This shaft turns with a driven wheel of a crane trolley. Measured from the wheel's middle, it carries:
- the wheel, bore 120 mm, 140 mm long, with a 32 x 18 key;
- a bearing on each side, bore 90 mm, from 150 to 190 mm, with a loose 12 mm ring on its inner side;
- on one side only, a lip seal for 85 mm at 213 to 225 mm, a gear motor's hollow shaft (on every second shaft), bore 80 mm, from 260 to 490 mm, and a coupling hub, bore 80 mm, from 490 to 600 mm, both on 22 x 14 keys.

Wheel and rings have 2.5 mm chamfers in their bores. The wheel bears up to 75 kN and the torque peaks at 1.9 kN m; 20 shafts are needed a year.

Everything slides on from the ends, so the diameters fall in steps: 120, 116, 90, 85 and 80 mm toward the drive. The shaft is turned from 42CrMo4, its seats are ground, and three keyseats are milled in line.

The wheel is pressed on with 0.09 mm of interference, against a collar of 135 mm that fixes its place. On the other side a neck of 116 mm lets it pass, yet stays thick up to the bearing's shoulder at 138 mm.

Each bearing takes 37.5 kN. Under the wheel's middle that bends with 37.5 × 0.17 = 6.4 kN m, or 38 MPa on the full round; at the journal's shoulder it is 17 MPa. The peak torque adds 19 MPa of shear in the 80 mm end.

Fillets of 2 mm ease the main shoulders and fit under the neighbours' 2.5 mm chamfers. The shaft ends at 595 mm, 5 mm inside the coupling hub.

CAD program (CadQuery, mm):

```python
"""Trolley axle."""

import cadquery as cq

SHRINK, RING_FIT = 0.09, 0.03  # interference of the wheel, and of the bearings' inner rings (m6)
WHEEL_W = 140
WHEEL_BORE, JOURNAL_D, SEAL_D, DRIVE_D = 120, 90, 85, 80
AXLE_COLLAR_D = 135
AXLE_NECK_D = 116
AXLE_FILLET = 2
SPACER_W = 12
BEARING_W = 40
BEARING_Z = 150
DRIVE_Z = 260
TROLLEY_DRIVE = (150, 200, 235, 220, 520, 450)
HUB_L = 110
HUB_END = 600
WHEEL_KEY = (32, 18, 11, 125)
DRIVE_KEY = (22, 14, 9, 90)


def turned_section(*points, fillets=()):
    """Half the section of a round piece about z, from (diameter, z) or (diameter, z, chamfer); fillets are (diameter, z, radius)."""
    outline = [(d / 2, z) for d, z, *_ in points]
    sketch = cq.Sketch().polygon(outline + outline[:1])
    for d, z, *size in points:
        if size:
            sketch = sketch.vertices(cq.selectors.NearestToPointSelector((d / 2, z, 0))).chamfer(size[0]).reset()
    for d, z, radius in fillets:
        sketch = sketch.vertices(cq.selectors.NearestToPointSelector((d / 2, z, 0))).fillet(radius).reset()
    return sketch


def keyseat(key, shaft_d, z):
    """A closed seat for a key, on the +x side of a shaft."""
    return cq.Workplane("YZ", origin=(shaft_d / 2 - key[2], 0, z)).slot2D(key[3], key[0], 90).extrude(key[1])


def axle_section(*inner_end):
    """The wheel's seat ends at a collar, and the axle stays thick as far as its bearings; a driven one goes on beyond the inner bearing."""
    seat, journal, half, step, end = WHEEL_BORE + SHRINK, JOURNAL_D + RING_FIT, WHEEL_W / 2, BEARING_Z - SPACER_W, BEARING_Z + BEARING_W + 3
    points = [(0, -end), (journal, -end, 1), (journal, -step), (AXLE_COLLAR_D, -step, 1), (AXLE_COLLAR_D, -half, 1), (seat, -half), (seat, half),
              (AXLE_NECK_D, half + 15), (AXLE_NECK_D, step, 1), (journal, step), (journal, end, 1), *inner_end]
    return turned_section(*points, (0, points[-1][1]), fillets=[(d, z, AXLE_FILLET) for d, z in ((journal, -step), (seat, -half), (journal, step))])


section = axle_section((SEAL_D, BEARING_Z + BEARING_W + 3), (SEAL_D, DRIVE_Z, 0.5), (DRIVE_D, DRIVE_Z), (DRIVE_D, HUB_END - 5, 1))

result = (
    cq.Workplane("XZ")
    .placeSketch(section)
    .revolve(360, (0, 0, 0), (0, 1, 0))
    .cut(keyseat(WHEEL_KEY, WHEEL_BORE, 0))
    .cut(keyseat(DRIVE_KEY, DRIVE_D, DRIVE_Z + TROLLEY_DRIVE[1] / 2))
    .cut(keyseat(DRIVE_KEY, DRIVE_D, HUB_END - HUB_L / 2))
)
```
